The long wall of a toy crate, two per crate and 4,000 a year, must hold the floor and both end walls, and must stand the crate on a desk so that a forklift can drive in from the end. Measured from the desk and the crate's middle, the 3 mm floor's underside is 14 mm up, and its tabs, 10 mm long, meet this wall 15 mm either side of the middle; the 3 mm end walls stand 27 mm either side of the middle, with tabs 10 mm high centred 29.5 mm up. All tabs are 3 mm deep and carry crush nibs that make them about 10.5 mm long; the contents weigh 20 g, and children press the crate together without glue and handle it roughly.

The wall has to be foot, wall and joint at once, and a single laser-cut panel of 3 mm MDF can be all three.

It is 61 mm long and 44.5 mm high, which gives 27.5 mm of wall above the crate's floor. A gap 24 mm wide and 11 mm high in the lower edge leaves two feet of 18.5 mm, so the crate stands on four feet instead of two long edges.

Four slots of 10.25 × 3.25 mm take the tabs: two level ones for the floor and two upright ones for the ends. The floor's tabs rest in closed slots, so the contents' weight bears on board and does not rely on the press fit.

The end slots come close to the panel's edge, with only 1.9 mm of board outside them. An ear, 20 mm high and 3 mm proud, raises that to 4.9 mm. The slot is 10.25 mm high, so an ear only as high as the 10 mm tab would thicken just the slot's middle and leave 1.9 mm at its ends, where a pull on the end wall would split the board. At 20 mm, centred on the slot, the ear leaves 4.9 mm round the slot's ends too.

CAD program (build123d, mm):

```python
"""Crate side, drawn flat: x = 0 is the crate's middle, and the desk under its feet is at y = 41."""

from build123d import *

T = 3
PLAY = 0.25  # of a tab in its slot
TAB = 10
HOOK_R = 1
FORK_TOP = 52
CRATE_L = 61
CRATE_BOTTOM = 41
CRATE_TOP = 85.5
CRATE_R = 2
CRATE_FLOOR_Z = FORK_TOP + T
CRATE_GAP_L, CRATE_GAP_Z, CRATE_END_AT, CRATE_TAB_Z, CRATE_TAB_AT, CRATE_EAR = 24, 52, 27, 70.5, 15, 3
CRATE_EAR_H = 20  # runs 4.9 past each end of the slot, where the board would split


def outline(*corners):
    """A polygon of corners (u, v), or (u, v, radius) where they are rounded."""
    points = [c[:2] for c in corners]
    area = sum(a[0] * b[1] - a[1] * b[0] for a, b in zip(points, points[1:] + points[:1]))
    with BuildSketch(mode=Mode.PRIVATE) as shape:
        Polygon(*(points if area > 0 else points[::-1]), align=None)
        for u, v, radius in (c for c in corners if len(c) == 3 and c[2]):
            fillet(shape.vertices().sort_by_distance((u, v, 0))[0], radius)
    return shape.sketch


def panel(u0, u1, v0, v1, radius=0):
    return outline((u0, v0, radius), (u1, v0, radius), (u1, v1, radius), (u0, v1, radius))


def cut_slots(centres, angle, length=TAB):
    """Slots for tabs; angle 0 lies along u."""
    with Locations(*centres):
        Rectangle(length + PLAY, T + PLAY, rotation=angle, mode=Mode.SUBTRACT)


half = CRATE_L / 2
with BuildPart() as side:
    with BuildSketch():
        add(outline((0, CRATE_GAP_Z), (CRATE_GAP_L / 2, CRATE_GAP_Z), (CRATE_GAP_L / 2, CRATE_BOTTOM, CRATE_R), (half, CRATE_BOTTOM, CRATE_R), (half, CRATE_TOP), (0, CRATE_TOP)))
        add(panel(half - CRATE_EAR, half + CRATE_EAR, CRATE_TAB_Z - CRATE_EAR_H / 2, CRATE_TAB_Z + CRATE_EAR_H / 2, HOOK_R))
        cut_slots([(CRATE_END_AT, CRATE_TAB_Z)], 90)
        cut_slots([(CRATE_TAB_AT, CRATE_FLOOR_Z + T / 2)], 0)
        mirror(about=Plane.YZ)
    extrude(amount=T)

result = side.part
```
